- Hand lever behind a robot's battery. Upright, it holds the power plug in the pack; swung 85° down, it has drawn the plug and cleared the way out.
- Datum: the pivot axis; x rearward, z up along the pack's rear face, which is at x = -11 mm.
- Pivot: an 8 mm pin through two fixed ears, 121 mm apart inside.
- Rest: swung down, the web's outer face lands on the edge of a fixed tab, 52 mm wide and centred, 49 to 52 mm from the pivot.
- Plug: its back face is at x = 16, with two M4 threads at y = ±26, z = 88. Its body is 72 wide and 26 high.
- Quarter-turn lock: M19 barrel along x at z = 23, with a 22 mm nut.
- Two pack stops, one on each outer flank, each with two M4 screws at x = 3, z = 62 and 90.
- Worked by hand, without tools. 500 a year.

Plug and lock both want a flat face across the robot, while pivot and pack stops want flanks along it. That makes a U, bent from 3 mm S235 and zinc plated. It is 120 mm wide, which leaves 0.5 mm to each ear.

The web's inner face lies at x = 16, where the plug's back is. The lock's 19 mm hole sits low in it and the plug's two holes high. Between them is room for a 40 x 20 mm finger slot, centred 56 mm above the pivot, but it would be a finger trap: the lever lands with the rest's tab across it, which would leave 14 mm open, less than a finger's thickness. So the web has no slot, and its top edge is the grip. At 117 mm above the pivot, it lets fingers hook 16 mm deep over it above the plug, in the 27 mm between web and pack. It also gives the better leverage: the plug is 88 mm up, so fingers pull 0.75 times its force at the edge, and would pull 1.6 times in the slot.

Each flank has two 5.4 mm holes for pressed-in M4 nuts, so the pack stops screw on from outside. The pivot holes are reamed in line after bending, because two holes cut in the flat would not line up well enough for one pin.

CAD program (CadQuery, mm):

```python
"""Battery lever, upright. The pivot axis is at x = 306, z = 98 here, not at the origin."""

import cadquery as cq

lever_pivot, lever_web, lever_half, lever_top, lever_t, pin_d = (306, 98), 325, 60, 215, 3, 8  # the top edge is the grip, 16 above the plug
lock_z = 121
lock_d = 19
plug_z = 186
plug_pitch = 52
retainer_holes = [(309, 160), (309, 188)]
clear = {3: 3.4, 4: 4.5, 5: 5.5, 6: 6.6, 8: 9, 10: 11}
clinch_hole = {3: 4.2, 4: 5.4}

tip = lever_pivot[0] - 9
bottom = lever_pivot[1] - 11
depth, height = lever_web - tip, lever_top - bottom
base = cq.Workplane("XY", origin=(tip, 0, bottom))

inside = (
    base.box(depth - lever_t, 2 * (lever_half - lever_t), height, centered=(False, True, False))
    .edges("|Z and >X")
    .fillet(lever_t)
)
lever = (
    base.box(depth, 2 * lever_half, height, centered=(False, True, False))
    .edges("|Z and >X")
    .fillet(2 * lever_t)
    .cut(inside)
)

# sketches in x and z, through both sides
side = cq.Workplane("XZ")
lever = lever.cut(side.pushPoints([lever_pivot]).circle(pin_d / 2).extrude(lever_half, both=True))
lever = lever.cut(side.pushPoints(retainer_holes).circle(clinch_hole[4] / 2).extrude(lever_half, both=True))

# sketches in y and z, through the web
web = cq.Workplane("YZ", origin=(lever_web - lever_t, 0, 0))
lever = lever.cut(web.pushPoints([(0, lock_z)]).circle(lock_d / 2).extrude(lever_t))
lever = lever.cut(
    web.pushPoints([(-plug_pitch / 2, plug_z), (plug_pitch / 2, plug_z)]).circle(clear[4] / 2).extrude(lever_t)
)

result = lever
```
